A quadcopter's propeller screw sits in an open well in the hub. Please design the cap that closes it and gives the hub a bright, pointed end.

Measure from the hub's flat shoulder, which is 13.3 mm across. Above it stands a spigot 2.6 mm high, with three lands on a circle of 11.2 mm, held to ±0.05; between the lands the spigot is cut back. The screw stays below the shoulder. Two notches in the hub, 4.5 mm wide, let a fingernail under the cap's edge.

The cap must stay on at 6,050 rpm and come off by hand, without tools, each time a propeller is changed. It runs true with the hub and adds as little mass as practical. Use is outdoors, in dry weather. Quantity: 200,000 a year.

Because the cap comes off at every propeller change, it holds by spring alone. Its bore is 11.05 mm, 0.15 mm tight on the three lands. The rim, 1.2 mm thick, can bend inward between them, which makes the grip softer than on a full circle.

With a bore of 11.1 mm, and bore and lands both at the loose end of ±0.05 mm, the fit would be only line to line. Such a cap has no grip, and would miss the need to stay on at 6,050 rpm. The bore of 11.05 mm, also held to ±0.05 mm, leaves between 0.05 and 0.25 mm of press. The pull-off force therefore has to be tested at both ends of the tolerance.

The outside starts at 13.5 mm, close to the hub's width, and rises 15.5 mm to a small rounded tip. The inside is hollow and leaves about 1.5 mm at the tip. A 0.3 mm lead-in at the rim starts it on the spigot.

ABS moulds well and takes chrome plating, which gives the bright finish. The bore must be masked: plating about 0.03 mm thick would take 0.06 mm off its diameter, and could crack where the rim bends. A comment in the program marks the masking. The shape is fully round, so a simple two-plate mould that parts at the rim is enough, and the cap stays balanced.

CAD program (OpenSCAD, mm):

```openscad
// Spinner.

$fn = 96;

LEAD_IN = 0.3;
HUB_D = 13.5;
HUB_TOP_Z = 160.5;
HUB_SPIGOT_D = 11.2;
HUB_SPIGOT_H = 2.6;
SPINNER_TIP_Z = 176;
SPINNER_PRESS = 0.15;  // leaves 0.05 with bore and lands both at the loose end of ±0.05

height = SPINNER_TIP_Z - HUB_TOP_Z;
outer = HUB_D / 2;
inner = (HUB_SPIGOT_D - SPINNER_PRESS) / 2;

// points along a cubic Bezier curve
function bezier(a, b, c, d, steps = 64) = [
    for (i = [0 : steps])
        let (t = i / steps, u = 1 - t)
            u * u * u * a + 3 * u * u * t * b + 3 * u * t * t * c + t * t * t * d
];

module spinner() {
    rotate_extrude()
        polygon(concat(
            bezier([outer, 0], [outer - 0.1, 0.55 * height], [2.2, height], [0, height]),
            bezier([0, height - 1.5], [1.5, height - 1.5], [inner - 0.7, 0.55 * height], [inner, HUB_SPIGOT_H]),
            [[inner, LEAD_IN], [inner + LEAD_IN, 0]]  // the bore is masked from the plating
        ));
}

spinner();
```
